In the cable rooms of 24 kV switchgear, the copper bars are coated but their bolt heads are bare, and sharp corners raise the electric field toward the earthed walls. Each such head needs a cover that insulates it and shows a rounded outside.

From the bar's face outward, a spring washer 20 mm in diameter is pressed flat to 2.2 mm, and on it sits an M10 hexagon head, 16 mm across flats, 18.5 across corners and 6.4 high. The cover goes on by hand after tightening, on heads that point sideways or down, and must stay there on warm copper. It has to come off again for inspection. Count on 14,400 a year.

The cover has to grip a hexagon without any fastener, so it is a soft cap moulded in EPDM, which insulates and stands the warmth. At 14,400 a year a mould is easy to justify.

Its bore is 17.2 mm, less than the 18.5 mm across the head's corners. Each corner presses about 0.6 mm into the rubber, which holds the cap on a head that points down yet lets it be pulled off. At the mouth the bore widens to 21 mm for 2.2 mm of depth, to pass over the 20 mm washer. In place, the cap stands 1 mm clear of the bar.

Outside it is 28 mm in diameter and 14 mm high, with the top edge rounded to 8 mm, so no sharp corner faces the wall. Rubber over the head is 6 mm thick, and still about 4.7 mm at the rounded edge, just where the metal's own corner lies beneath.

CAD program (build123d, mm):

```python
"""Bolt cap. Pushed on the head of each live bolt in a cable room that no boot covers.
Drawn with its mouth on z = 0, which in place lies 1 mm off the bar's face; z runs away from the bar."""

from build123d import *

BOOT_WALL = 4
BOLT_CAP = (28, 14)
CUT = Mode.SUBTRACT


def outline(points, r=0):
    with BuildSketch() as shape:
        area = sum(a[0] * b[1] - a[1] * b[0] for a, b in zip(points, [*points[1:], points[0]]))
        Polygon(*(points if area > 0 else points[::-1]), align=None)
        if r:
            fillet(shape.vertices(), r)
    return shape.sketch


def turned(profile, place=Location(), mode=Mode.ADD):
    """Revolves (radius, height) points about the z of place."""
    revolve(place * (Plane.XZ * outline(profile)), Axis.Z.located(place), mode=mode)


def stepped(start, *steps, bore=0):
    """Profile of a shaft: each step is a diameter and the height where it ends."""
    points, z = [(bore / 2, start)], start
    for d, end in steps:
        points += [(d / 2, z), (d / 2, end)]
        z = end
    return points + [(bore / 2, z)]


def domed_cap(sizes, hollow):
    turned(stepped(0, sizes))
    fillet(edges().group_by(Axis.Z)[-1], 2 * BOOT_WALL)
    turned(hollow, mode=CUT)


HEXAGONS = {6: (10, 4, 5.2), 8: (13, 5.3, 6.8), 10: (16, 6.4, 8.4), 12: (18, 7.5, 10.8)}  # flats, head, nut
CONICAL_T = 2.2  # spring washer, pressed flat

with BuildPart() as cap:
    domed_cap(BOLT_CAP, stepped(0, (21, CONICAL_T), (HEXAGONS[10][0] + 1.2, BOLT_CAP[1] - 1.5 * BOOT_WALL)))

result = cap.part
```
